A hand-set water valve sits behind a 1.2 mm front panel, and this part clamps it there and also ends its opening travel. Heights are from the panel's inner face, where the valve's shoulder rests. The valve's nose, M18 x 1.5, comes out through an 18.5 hole and ends at 11. Out of it rises the stem: a 12 mm collar whose end is at 11 when shut and must stop 4 higher, then a 6 mm spindle that turns and carries a knob, whose rim comes down to 20. A hand's 1 N·m on the stem's M12 x 1 thread can press the collar outwards with some 400 N. The place is dry but handled daily; 1,500 a year.

A cap nut can do both jobs: its thread clamps the panel, and its closed end stops the stem.

The inside of that end is at 15, exactly 4 above the shut collar. It is 2 thick, so 400 N shears π × 12 × 2 = 75 mm² at about 5 MPa. A 6.4 hole lets the spindle turn with 0.2 all round.

The M18 x 1.5 thread runs up to 12.5, past the nose's end at 11, so the nut tightens on the panel before it bottoms on the nose. Above it the bore stays at the tap drill's 16.5, wide enough for the collar.

It is turned from 22.2 hexagon bar, which comes with its spanner flats and leaves 2.1 of wall at the thread. Stainless 304 needs no coating under daily handling. The top is at 17, 3 below the knob's lowest position.

The part in CadQuery (millimetres):

```python
"""Valve nut. Clamps the valve to the panel, and stops the stem when it is wide open."""

import math

import cadquery as cq

T = 1.21
STEM_LIFT = 2
SPINDLE_D = 6


def disc(d, z0, z1):
    return cq.Workplane("XY", origin=(0, 0, z0)).circle(d / 2).extrude(z1 - z0)


def hexagon(flats, z0, z1):
    """A hexagon with flats toward +y and -y."""
    return (
        cq.Workplane("XY", origin=(0, 0, z0))
        .polygon(6, flats / math.cos(math.pi / 6))
        .extrude(z1 - z0)
    )


STEM_COLLAR = 1, 11  # the M12 x 1 thread, as it stands when shut
NUT_AF, NUT_FLOOR, NUT_THREAD = 22.225, STEM_COLLAR[1] + 2 * STEM_LIFT, 12.5

result = (
    hexagon(NUT_AF, T, NUT_FLOOR + 2)
    .cut(disc(18, T, NUT_THREAD))  # M18 x 1.5
    .cut(disc(16.5, T, NUT_FLOOR))
    .cut(disc(SPINDLE_D + 0.4, T, NUT_FLOOR + 2))
)
```
